Joins a thermometer's pointer to its shaft; 100,000 a year. Heights are from the pointer's underside.

- Pointer: soft aluminium, 0.3 mm thick, 1.2 mm hole, nearly 2 mm wide there. It must not turn on the hub.
- Shaft: stainless, with a pin 0.61 mm across and 1.0 mm long, tapered over its last 0.3 mm. The pin rises from a 1.2 mm shoulder at -0.3 mm.
- The pointer's angle is set once, by pushing the hub on to the pin from above, with no more than 85 N. It must then hold, hot or cold.
- Window 2.1 mm above the datum; the shaft rises up to 0.95 mm when hot.
- Dial 1.8 mm below; the shaft may sink 1.3 mm toward it when the thermometer is overtightened.
- -20 to 250 °C. It is in plain view, at the centre of the dial.

The press fit must survive 250 °C, so the hub may not grow more than the stainless pin. Nickel silver meets that, turns well and looks bright on the dial.

It is turned with a long neck of 1.2 mm, which goes through the pointer. The neck's end is then staked to a flange 1.7 mm across and 0.3 mm thick, which grips the aluminium against the head. The staking mandrel also sizes the bore to 0.6 mm, because a hole as drilled would vary too much for 0.01 mm of interference.

The head is 1.9 mm across, just inside the pointer's width, and 0.4 mm high with a 0.2 mm rounded edge. The length is 1.0 mm, the same as the pin.

Above, 2.1 - 0.7 - 0.95 = 0.45 mm is left to the glass when hot. Below, 1.8 - 0.3 - 1.3 = 0.2 mm is left to the dial at worst.

CAD program (CadQuery, mm):

```python
"""Hub."""

import cadquery as cq

POINTER_T = 0.3
HUB_D, HUB_HEAD, HUB_BORE = 1.9, 0.4, 0.6
HUB_NECK, STAKE_D, STAKE_H = 1.2, 1.7, 0.3  # staked under the pointer, on a mandrel that sizes the bore

head = (
    cq.Workplane("XY", origin=(0, 0, POINTER_T))
    .circle(HUB_D / 2)
    .extrude(HUB_HEAD)
    .faces(">Z")
    .edges()
    .fillet(0.2)
)
neck = cq.Workplane("XY").circle(HUB_NECK / 2).extrude(POINTER_T)
# the neck's end, staked under the pointer
stake = cq.Workplane("XY", origin=(0, 0, -STAKE_H)).circle(STAKE_D / 2).extrude(STAKE_H)

hub = head.union(neck).union(stake).faces(">Z").workplane(origin=(0, 0, 0)).hole(HUB_BORE)

result = hub
```
